In each pole of this disconnector, 630 A passes from two swinging blades into the lower terminal plate. Your part is the fixed half of that hinge. Aim at 3.5 A/mm².

The datum is the hinge axis, 44 mm in front of the plate's front face. The plate is copper, 50 mm wide and 4 mm thick, and the joint to it is permanent. The block behind leaves a recess 49 mm high, 9 mm wide and 2 mm deep, centred 0.5 mm below the axis.

The blades' inner faces are 4 mm apart. An M6 bolt and 25 mm disc springs squeeze them together with 730 N, and they swing 45° forward. Between them two steel tabs 7.6 mm wide turn too; with the blades closed, their undersides are 20.5 mm above the axis.

In a fault, 175 N pushes sideways at the hinge. Yearly need: 15,000.

The gap between the blades fixes the thickness at 4 mm. Carrying 630 A at 3.5 A/mm² takes 180 mm², so the tenon through the plate is 45 mm high. Copper ETP conducts very well, and a flat profile like this is blanked in one die, then tinned.

Shoulders 47 mm high rest on the plate's face. Behind it the tenon is riveted to a head 46 x 6 mm and 1.2 mm thick, which fits the recess. Riveting needs no heat, while brazing would soften the copper. The rivet carries only the load, since a dry joint would loosen and run hot at 630 A. So the tenon is then soldered into the plate with tin-silver, which carries the current; it melts at about 221 °C and leaves the copper hard. The fault bends the tenon with 175 N x 44 mm / 120 mm³ = 64 MPa, which cold-worked copper takes.

The section stays about 45 mm high as far as the disc springs, where the blades take over the current. The top edge then drops to 19 mm above the axis and passes 1.5 mm under the tabs. At least 14 mm of copper surrounds the axis, so the 25 mm springs press on a fully backed face. The bolt hole is 6.2 mm.

CAD program (build123d, mm):

```python
"""Hinge tongue, seen from the side: x points forward, y up. The hinge axis is at x = 100, y = -45."""

from math import prod
from build123d import *

BOTH = (1, -1)
SEAT_F = 52
PLATE_T = 4
FACE_F = SEAT_F + PLATE_T
TONGUE_T, ROOT_H, ROOT = 4, 45.5, 47
TENON = 45
RIVET = (1.2, 46, 6)
HINGE_F = 100
HINGE_H = -45
HINGE_HOLE = 6.2
BLADE_FRONT = 122


def root(h):
    """A tongue's shoulders and its tenon through the plate."""
    half = [(FACE_F, ROOT / 2), (FACE_F, TENON / 2), (SEAT_F - TAIL, TENON / 2)]
    return [(f, h + s * v, 0) for s in BOTH for f, v in half[::s]]


TAIL = prod(RIVET) / (TENON * TONGUE_T)  # what stands behind the plate before it is riveted
ROOT_IN, ROOT_OUT = ROOT_H - ROOT / 2, ROOT_H + ROOT / 2
HINGE_TONGUE = [*root(-ROOT_H), (74, -ROOT_OUT, 2), (BLADE_FRONT, -53, 2), (BLADE_FRONT, -32.5, 1),
                (117, -37, 2), (106, -26, 12), (94, -26, 2), (92.5, -18, 2), (85, -18, 2), (80, -ROOT_IN, 2)]


def outline(corners, holes=()):
    """A flat shape from its rounded corners and its holes (u, v, diameter)."""
    with BuildSketch() as flat:
        Polygon(*[c[:2] for c in corners], align=None)
        for u, v, r in corners:
            if r:
                fillet(flat.vertices().sort_by_distance((u, v, 0))[0], r)
        for u, v, d in holes:
            with Locations((u, v)):
                Circle(d / 2, mode=Mode.SUBTRACT)
    return flat.sketch


def flat_piece(corners, holes, thickness):
    shape = outline(corners, holes)
    with BuildPart() as piece:
        extrude(shape, thickness / 2, both=True)
    return piece.part


def hinge_blank():
    return flat_piece(HINGE_TONGUE, [(HINGE_F, HINGE_H, HINGE_HOLE)], TONGUE_T)


blank = hinge_blank()
h = -ROOT_H

with BuildPart() as tongue:
    add(blank)
    split(bisect_by=Plane.YZ.offset(SEAT_F))
    with Locations((SEAT_F - RIVET[0] / 2, h)):
        Box(*RIVET)

result = tongue.part
```
